Close the drive end of a linear slide and carry its servo; 600 a year. The datum is the middle of the slide's base, z up.

- **Slide body, 150 wide:** M6 threads at y ±50, z 9.5; M4 at y ±71.25, z 36. Two 5 mm dowels stand out 7 mm at y ±39, z 9.5.
- **Motor:** axis at z 34, 50 mm pilot, four 5.5 mm flange holes on a 70 mm circle at 45°. Its 30 mm shaft must enter at least 14 mm into a coupling that ends 3 mm inside the body.
- **Roof sheet:** its underside is at z 69.5 out to y ±42, then falls 1 in 2. It is held by M4 screws at y ±37.
- **Rubber buffers:** 16 mm across and 10 long, at y ±49, z 53. They must stand 5 mm proud inside.

The plate takes 3.8 N m of motor torque and an 8 J carriage impact. Screw thrust is held elsewhere.

The coupling limits the thickness: 30 − 3 − 14 leaves 13 mm at most. I take 12 mm 6061, which gives the shaft 15 mm of grip and still has room for M4 threads in the top edge.

The outline follows the body's width and the roof's slope, so the sheet lies on the plate's shoulders. Motor and screw must share one axis. The 50 mm pilot hole and the two dowel holes are therefore milled in the same set-up, and the screws only clamp.

The buffers sit in 18 mm pockets 5 mm deep. That leaves 5 mm of rubber standing out and 7 mm of metal behind to take the blow. The M6 heads are sunk 6.5 mm into the outer face. The motor's four M5 threads go right through.

Milling from both sides makes everything but the M4 holes in the top edge, which are drilled in a jig. The plate is then anodised.

The model, in build123d:

```python
"""Motor plate."""

import math
from build123d import *

UP = (0, 0, 1)
DOWN = (0, 0, -1)
FRONT = (0, -1, 0)
SIDES = (-1, 1)
CUT = Mode.SUBTRACT
CLEAR = {3: 3.4, 4: 4.5, 5: 5.5, 6: 6.6, 8: 9}
COUNTERBORE = {4: (8, 4.5), 5: (9.5, 5.5), 6: (11, 6.5), 8: (15, 8.5)}  # across, deep
MODULE_HALF = 75
MODULE_WALL = 7.5
END_T = 12
COVER_LOW = 69.5
COVER_FLAT = 42
COVER_SLOPE = 0.5
COVER_SCREW = 37
SCREW_Z = 34
SEAT_TOP = 19
GUIDE_H = 28
DECK_LOW = SEAT_TOP + GUIDE_H
DECK_HIGH = 59
DOWEL_OUT = 7
DOWEL_SLIP = 5.1
END_BOLTS = [(s * 50, SEAT_TOP / 2) for s in SIDES]
WALL_BOLTS = [(s * (MODULE_HALF - MODULE_WALL / 2), 36) for s in SIDES]
END_DOWELS = [(s * 39, SEAT_TOP / 2) for s in SIDES]
BUFFER, BUFFER_T, BUFFER_Y, BUFFER_Z = (16, 10), 5, 49, (DECK_LOW + DECK_HIGH) / 2  # a pair takes the carriage's 8 J at full speed
SERVO_PILOT = 50
SERVO_PCD = 70


def facing(point, way):
    """A place at the point whose z axis lies along the way."""
    return Location(Plane(point, z_dir=way))


def rods(d, points, way, length, mode=Mode.ADD):
    with Locations(*[facing(p, way) for p in points]):
        Cylinder(d / 2, length, align=(Align.CENTER, Align.CENTER, Align.MIN), mode=mode)


def holes(d, points, way, depth):
    rods(d, points, way, depth, CUT)


def counterbores(thread, points, way, through, deep=None):
    holes(CLEAR[thread], points, way, through)
    holes(COUNTERBORE[thread][0], points, way, deep or COUNTERBORE[thread][1])


def dowel_sockets(points, way):
    holes(DOWEL_SLIP, points, way, DOWEL_OUT + 1)


def outline(corners):
    """A sketch through corners (x, y), or (x, y, radius) where they are rounded."""
    with BuildSketch(mode=Mode.PRIVATE) as sketch:
        Polygon(*[c[:2] for c in corners], align=None)
        for x, y, radius in [c for c in corners if len(c) == 3]:
            fillet(sketch.vertices().sort_by_distance((x, y, 0))[0], radius)
    return sketch.sketch


def mirrored(half):
    """An outline from its right half, given from the bottom up."""
    return half + [(-c[0], *c[1:]) for c in reversed(half)]


def prism(corners, plane, thickness, mode=Mode.ADD):
    extrude(plane * outline(corners), thickness, dir=plane.z_dir, mode=mode)


def circle_of(count, d, first=0):
    return [(d / 2 * math.cos(a), d / 2 * math.sin(a)) for a in (math.radians(first + 360 * k / count) for k in range(count))]


def on_z(z, points):
    return [(x, y, z) for x, y in points]


def moved(points, by):
    return [tuple(a + b for a, b in zip(p, by)) for p in points]


def roof(y):
    """The height of the cover's underside, and of the end plates' shoulders."""
    return COVER_LOW - (y - COVER_FLAT) * COVER_SLOPE


BUFFER_SEATS = [(s * BUFFER_Y, BUFFER_Z, BUFFER[1] - BUFFER_T) for s in SIDES]


def end_plate():
    """Its inner face is z = 0, and z runs outward; x runs across the slide, and y up from the middle of its base."""
    prism(mirrored([(MODULE_HALF, 0), (MODULE_HALF, roof(MODULE_HALF)), (COVER_FLAT, COVER_LOW)]), Plane.XY, END_T)
    counterbores(6, on_z(END_T, END_BOLTS), DOWN, END_T)
    holes(CLEAR[4], on_z(0, WALL_BOLTS), UP, END_T)
    dowel_sockets(on_z(0, END_DOWELS), UP)
    holes(BUFFER[0] + 2, BUFFER_SEATS, DOWN, BUFFER[1] - BUFFER_T)
    holes(4, [(s * COVER_SCREW, COVER_LOW, END_T / 2) for s in SIDES], FRONT, 12)


SERVO_HOLES = circle_of(4, SERVO_PCD, 45)

with BuildPart() as plate:
    end_plate()
    holes(SERVO_PILOT, [(0, SCREW_Z, 0)], UP, END_T)
    holes(5, on_z(0, moved(SERVO_HOLES, (0, SCREW_Z))), UP, END_T)

result = plate.part
```
